We need insulation between a transformer's steel core and its secondary winding. The core is a closed rectangular ring with an opening of 138 x 88 mm across its middle, inner corners of 6 mm radius and limbs slightly bowed outward, the long ones to an inner radius of 540 mm and the short ones to 240 mm. Its section is 9 mm wide and 22 mm high with square edges, where the edges of the steel strip lie bare.

Over the insulation goes one layer of 1.3 mm enamelled wire, pulled tight by a ring shuttle that passes through the opening. The steel must not cut the enamel. Locating ribs in the case stand 2.9 mm off the steel inside the opening, and the wire layer takes 1.4 mm of that. The winding runs about 30 K above air at 40 °C. Yearly need: 20,000.

A closed ring can't be slipped into a sleeve, so crepe paper tape is lapped round it by a shuttle. Crepe stretches, and so follows the bowed limbs and the corners without gaps.

The build is 1 mm on every face. With 1.4 mm of wire that makes 2.4 mm, which leaves 0.5 mm to the ribs. The tape goes over the square steel edges with a 1 mm outer radius, so the wire bends round paper and never touches the strip. The taped section is 11 x 24 mm. Varnish applied after winding fixes paper and wire together.

The model, in CadQuery:

```python
"""Core wrap."""

import math

import cadquery as cq

EYE_X, EYE_Y, EYE_R, LONG_BOW_R, SHORT_BOW_R = 88, 138, 6, 540, 240
CORE_BUILD = 9
CORE_H = 22
WRAP_T = 1  # crepe paper


def eye(out, height):
    """The core's opening, grown all round by out, as a block of this height."""
    # the corner where a long bow meets a short one
    a, b = LONG_BOW_R - EYE_X / 2, SHORT_BOW_R - EYE_Y / 2
    long_r, short_r = LONG_BOW_R + out, SHORT_BOW_R + out
    d = math.hypot(a, b)
    t = (long_r**2 - short_r**2 + d**2) / (2 * d)
    h = math.sqrt(long_r**2 - t**2)
    x = -a + (t * a + h * b) / d
    y = (h * a - t * b) / d

    return (
        cq.Workplane("XY", origin=(0, 0, -height / 2))
        .moveTo(x, -y)
        .threePointArc((EYE_X / 2 + out, 0), (x, y))
        .threePointArc((0, EYE_Y / 2 + out), (-x, y))
        .threePointArc((-EYE_X / 2 - out, 0), (-x, -y))
        .threePointArc((0, -EYE_Y / 2 - out), (x, -y))
        .close()
        .extrude(height)
        .edges("|Z")
        .fillet(EYE_R + out)
    )


def ring(cover):
    """The core's ring, grown on every face by cover."""
    height = CORE_H + 2 * cover
    return eye(CORE_BUILD + cover, height).cut(eye(-cover, height))


wrap = ring(WRAP_T).faces("|Z").edges().fillet(WRAP_T).cut(ring(0))

result = wrap
```
